This part joins a drone's folding arm to its hinge. Four per machine, 800 a year.

Datum: hinge axis z, arm axis x, mid-height.
- Fork: 52 mm gap, 10 mm pin, hollowed to a radius of 25 behind the pin. Its stops bear on flanks 25 either side of the arm's axis.
- Two flanged bushes: 14 mm outside, 12 long, flanges 0.9 thick.
- Arm tube: 45 mm outside, starting at x 45, with a 5.5 mm cross hole along y at x 90.
- A 9 mm harness and a 6 mm hose pass into the tube 12 mm beside the pin, on either side, at every fold angle.
- A lock sits on the face at z 25: M4 screws at (41.5, ±10), 5 mm dowels at (34.5, ±10).
- Lift: 180 N m about y on two arms, 126 N m against the stop on the others. A hand on the arm loads the dowels with 4.5 kN.

Harness and hose have to pass the pin, so the tongue can't be solid. A slot 22 high splits it into two ears of 14 mm, each deep enough for a 12 mm bush. With 180 N m across bushes whose middles are 38 apart, each ear carries 4.7 kN, or about 10 MPa beside its bush.

I mill it all over from 55 mm square bar in 6061-T6. Extruded 50 mm bar can be 0.3 mm or more oversize, and then wouldn't enter the fork. The milled width of 50 gives the flanks that meet the stops, and the milled height of 50 plus two flanges leaves 0.2 mm of play in the fork. The tongue's nose has a radius of 23.5, so it turns 1.5 clear of the fork's hollow.

The tube is bonded in a 45.2 mm socket, 60 deep, and a cross bolt backs up the glue. The collar round it is octagonal, with 2.4 mm of wall at its thinnest. Behind the slot, a 36 x 22 window with rounded corners leads the lines into the tube. The dowels stand in reamed holes, so the lock's screws needn't take the side force.

The part in OpenSCAD (millimetres):

```openscad
// Arm root.

$fn = 180;
eps = 0.01;

ROOT = 50;
TONGUE_R = 23.5;
CABLE_SLOT = 22;
CABLE_WAY = 36;
CABLE_WAY_R = 8.5;
SOCKET_FROM = 45;
ROOT_LENGTH = 105;
ROOT_BOLT_X = 90;
BUSH_D = 14;
LOCK_SCREWS = [for (y = [-10, 10]) [41.5, y]];
LOCK_DOWELS = [for (y = [-10, 10]) [34.5, y]];
DOWEL_D = 5;
DOWEL_LENGTH = 16;  // the dowels take the bolt's 4.5 kN when a hand leans on the arm
TUBE_D = 45;
M4_PITCH = 0.7;
M5_CLEAR = 5.5;

COLLAR_FROM = SOCKET_FROM + 3;

// A hole down from the origin, with a lead-in chamfer.
module bore(d, depth, lead = 0) {
    translate([0, 0, -depth])
        cylinder(h = depth + eps, d = d);
    if (lead > 0)
        translate([0, 0, -lead])
            cylinder(h = lead + eps, r1 = d / 2, r2 = d / 2 + lead + eps);
}

// A blind thread, drilled three pitches deeper.
module tapped(d, depth, pitch) {
    bore(d, depth);
    bore(d - pitch, depth + 3 * pitch);
}

// Reamed for half of a dowel, and drilled deeper.
module dowel_hole() {
    bore(DOWEL_D, DOWEL_LENGTH / 2 + 0.2);
    bore(DOWEL_D - 0.3, DOWEL_LENGTH / 2 + 1.2);
}

module tongue_plan(end) {
    polygon(concat(
        [for (a = [97:2:263]) TONGUE_R * [cos(a), sin(a)]],
        [[10, -ROOT / 2], [end, -ROOT / 2], [end, ROOT / 2], [10, ROOT / 2]]
    ));
}

module octagon(across_flats) {
    intersection() {
        square(across_flats, center = true);
        rotate(45) square(across_flats, center = true);
    }
}

difference() {
    union() {
        linear_extrude(ROOT, center = true)
            tongue_plan(COLLAR_FROM);
        translate([COLLAR_FROM - eps, 0, 0])
            rotate([90, 0, 90])
                linear_extrude(ROOT_LENGTH - COLLAR_FROM + eps)
                    octagon(ROOT);
    }

    // cable slot through the tongue
    translate([-ROOT, -ROOT, -CABLE_SLOT / 2])
        cube([ROOT + TONGUE_R, 2 * ROOT, CABLE_SLOT]);

    // tube socket
    translate([ROOT_LENGTH, 0, 0])
        rotate([0, 90, 0])
            bore(TUBE_D + 0.2, ROOT_LENGTH - SOCKET_FROM, 0.5);

    // cable way from the slot to the socket
    rotate([90, 0, 90])
        linear_extrude(SOCKET_FROM + 2)
            offset(r = CABLE_WAY_R)
                square([CABLE_WAY - 2 * CABLE_WAY_R, CABLE_SLOT - 2 * CABLE_WAY_R], center = true);

    // bushes
    for (s = [0, 1])
        mirror([0, 0, s])
            translate([0, 0, ROOT / 2])
                bore(BUSH_D, ROOT / 2, 0.5);

    for (p = LOCK_SCREWS)
        translate([p.x, p.y, ROOT / 2])
            tapped(4, 9.5, M4_PITCH);

    for (p = LOCK_DOWELS)
        translate([p.x, p.y, ROOT / 2])
            dowel_hole();

    // root bolt
    translate([ROOT_BOLT_X, ROOT / 2, 0])
        rotate([-90, 0, 0])
            bore(M5_CLEAR, ROOT + eps);
}
```
